The saddle seat has a cloth top, which wears and soils at the sides when the stool is carried and knocked. This piece protects the back and both sides; another one covers the nose.

It lies over the 1 mm cloth on a cushion with corners at (-241, 0), (-66, ±276), (84, ±236) and (180, ±143) mm, rounded by 60, 130, 140 and 150 mm; x points to the rear. The cushion's upper rim is rounded by 15 mm, and its 15 mm board has a 3 mm radius underneath. Staples go into the board 12 mm in from its rim. Underneath, a 1 mm bottom cover lies between the board and the cloth.

Leave the cloth bare where the thighs rub. Measured from the front corner along the straight front side, that reaches 160 mm at the board and 220 mm at a height of 68 mm above the board's underside. The player mustn't sit on a seam. 8,000 a year.

Upholstery vinyl, 1 mm thick, wipes clean and resists knocks, and it can be cut flat and sewn to the cloth before the cover goes on the cushion.

The upper edge follows the saddle's surface 12 mm below it. That puts the seam low on the 15 mm rounded rim, off the face that is sat on. At the bottom the band turns under the board and runs 20 mm in, so the staples at 12 mm have 8 mm of vinyl beyond them. It is sewn with a straight skirt and turned under only when it is stapled; on the curves the hem gathers in pleats.

Both ends slope backward as they rise, from about 185 mm along the front side at the board to about 215 mm at the upper edge, which is only 53 mm up there. The bare cloth so widens upward, where the legs move most. On a straight line between the brief's two points, the thighs reach 207 mm at that height, and the vinyl stays at least 5 mm clear of their area all the way up. With its ends 15 mm further forward, it would stand up to 10 mm inside.

CAD program (FreeCAD, mm):

```python
"""Seat border."""

import FreeCAD as App
import Part
from FreeCAD import Vector
from math import exp, hypot, sin

SEAT_H = 134
CROWN = 7
SEAT_CORNERS = [(-241, 0, 60), (-66, 276, 130), (84, 236, 140), (180, 143, 150)]  # x, y, radius
HOLLOW, HOLLOW_X, HOLLOW_Y, HOLLOW_W = 68, -158, 202, 132  # under each thigh
CLOTH = 1
SEAM_DROP = 12
BORDER_EDGE = [(181, -10), (188, 20), (205, 45), (245, 68)]  # where the border ends: along the thigh's side, and up
HEM = 20
HEM_R = 3
UP = Vector(0, 0, 1)
NOSE, SHOULDER = (Vector(x, y, 0) for x, y, r in SEAT_CORNERS[:2])
THIGH = App.Placement(NOSE, App.Rotation(SHOULDER - NOSE, UP, (SHOULDER - NOSE).cross(UP)))


def crest(x, y):
    """The height of the foam: a crown, less a hollow under each thigh."""
    hollows = sum(exp(-(hypot(x - HOLLOW_X, y - side * HOLLOW_Y) / HOLLOW_W) ** 2) for side in (1, -1))
    return SEAT_H - CROWN * (hypot(x, y) / NOSE.Length) ** 2 - HOLLOW * hollows


def seat_outline(grow=0):
    corners = SEAT_CORNERS + [(x, -y, r) for x, y, r in SEAT_CORNERS[:0:-1]]
    points = [Vector(x, y, 0) for x, y, r in corners]
    arcs = []
    for i, (x, y, r) in enumerate(corners):
        back = (points[i - 1] - points[i]).normalize()
        ahead = (points[(i + 1) % len(points)] - points[i]).normalize()
        inward = (back + ahead).normalize()
        centre = points[i] + inward * (r / sin(back.getAngle(ahead) / 2))
        radius = r + grow
        arcs.append((
            centre + back.cross(UP) * radius,
            centre - inward * radius,
            centre - ahead.cross(UP) * radius,
        ))
    edges = []
    for i, (start, middle, end) in enumerate(arcs):
        edges.append(Part.LineSegment(arcs[i - 1][2], start).toShape())
        edges.append(Part.Arc(start, middle, end).toShape())
    return Part.Face(Part.Wire(edges))


def saddle(lift):
    """A block whose top is the saddle's surface."""
    sections = []
    for y in range(-270, 271, 45):
        points = [Vector(x, y, crest(x, y) + lift) for x in range(-250, 201, 45)]
        top = Part.BSplineCurve()
        top.interpolate(points)
        sides = Part.makePolygon([points[-1], Vector(200, y, -2 * HEM), Vector(-250, y, -2 * HEM), points[0]])
        sections.append(Part.Wire([top.toShape()] + sides.Edges))
    return Part.makeLoft(sections, True, False, False, 8)


def thigh_gaps():
    """Where the border stops short of the nose, on both sides."""
    points = [THIGH.multVec(Vector(x, y, 0)) for x, y in BORDER_EDGE]
    corners = [
        (BORDER_EDGE[-1][0], SEAT_H),
        (-2 * HEM, SEAT_H),
        (-2 * HEM, -2 * HEM),
        (BORDER_EDGE[0][0], -2 * HEM),
    ]
    border_end = Part.BSplineCurve()
    border_end.interpolate(points)
    sides = Part.makePolygon([points[-1]] + [THIGH.multVec(Vector(x, y, 0)) for x, y in corners] + [points[0]])
    face = Part.Face(Part.Wire([border_end.toShape()] + sides.Edges))
    depth = THIGH.Rotation.multVec(Vector(0, 0, 2 * HEM))
    gap = face.extrude(depth).fuse(face.extrude(depth * -1))
    return [gap, gap.mirror(Vector(0, 0, 0), Vector(0, 1, 0))]


def wall(grow):
    """The seat's outline drawn up, rounded where it turns under the board."""
    body = seat_outline(grow).extrude(Vector(0, 0, 2 * SEAT_H)).translated(Vector(0, 0, -CLOTH - grow))
    bottom = min(body.Faces, key=lambda f: f.CenterOfMass.z)
    return body.makeFillet(HEM_R + grow, bottom.Edges)


result = (
    wall(2 * CLOTH)
    .cut(wall(CLOTH))
    .cut(seat_outline(-HEM).extrude(Vector(0, 0, -HEM)))  # the hem's pleats on the curves are drawn flat
    .common(saddle(-SEAM_DROP))
    .cut(thigh_gaps())
)
Part.show(result)
```
